Sample carriers are pushed onto a robot's deck by hand, and a row of guides must keep them straight. The carriers' runners are 13 mm wide, stand at 25 mm pitch, and pass 4.5 mm above the deck's face. Fourteen must fit side by side on a flat aluminium land 400 mm long and 8 mm thick, which can be drilled anywhere. Users load them without looking, many times a day, and spills are wiped up. We need 300 pieces a year.

Fourteen runners need fifteen guides. One piece holds them all, so the pitch is set in machining and not by hand. It is milled from acetal, on which runners slide without scoring; 300 a year does not call for a mould.

The base is 44 x 374.5 mm and 2 mm thick. Each guide is 11 mm wide, which leaves 14 mm between guides, or 0.5 mm a side for a 13 mm runner. Guides rise to 8 mm, so they hold 3.5 mm of the runner's height. Their ends are full half-rounds that lead in a carrier pushed slightly off line.

Four M3 button screws sit in the lanes. Their heads end 3.7 mm above the deck, under the passing runners.

The model, in build123d:

```python
"""Side comb."""

from collections import namedtuple
from build123d import *

Z = Vector(0, 0, 1)
CLEAR = {2: 2.4, 2.5: 2.9, 3: 3.4, 4: 4.5, 5: 5.5, 6: 6.6, 8: 9}
COUNTERBORE = {2: 4.5, 3: 6.5, 4: 8, 5: 10, 6: 11}
Screws = namedtuple("Screws", "head m length grip way points")


def grid(xs, ys, zs):
    xs, ys, zs = (v if isinstance(v, (list, tuple)) else [v] for v in (xs, ys, zs))
    return [(x, y, z) for x in xs for y in ys for z in zs]


def pair(half, middle=0):
    return [middle - half, middle + half]


def facing(at, z_way, x_way=None):
    return Plane(origin=at, z_dir=z_way, x_dir=x_way).location


GRID = 25
COMB_SCREWS = Screws("Button", 3, 8, 2, -Z, grid(0, pair(2 * GRID), 2))
SIDE_COMB_SCREWS = COMB_SCREWS._replace(points=grid(0, pair(1.5 * GRID) + pair(6.5 * GRID), 2))
SIDE_GUIDES = 15
CUT = Mode.SUBTRACT
STANDING = (Align.CENTER, Align.CENTER, Align.MIN)


def rounds(d, points, way, length, mode=Mode.ADD):
    with Locations(*[facing(p, way) for p in points]):
        Cylinder(d / 2, length, align=STANDING, mode=mode)


def holes(d, points, way, depth):
    rounds(d, points, way, depth, CUT)


def clearance(screws, sunk=0):
    """Clearance holes, countersunk for such heads, or counterbored by sunk."""
    holes(CLEAR[screws.m], screws.points, screws.way, screws.grip)
    if screws.head == "Countersunk":
        with Locations(*[facing(p, screws.way) for p in screws.points]):
            Cone(1.12 * screws.m, screws.m / 2, 0.62 * screws.m, align=STANDING, mode=CUT)
    if sunk:
        holes(COUNTERBORE[screws.m], screws.points, -screws.way, sunk)


count = SIDE_GUIDES
screws = SIDE_COMB_SCREWS

with BuildPart() as guides:
    with BuildSketch():
        RectangleRounded(44, count * GRID - 0.5, 2)
    extrude(amount=2)
    with BuildSketch(Plane.XY.offset(2)):
        with GridLocations(0, GRID, 1, count):
            SlotOverall(40, 11)
    extrude(amount=6)
    clearance(screws)

result = guides.part
```
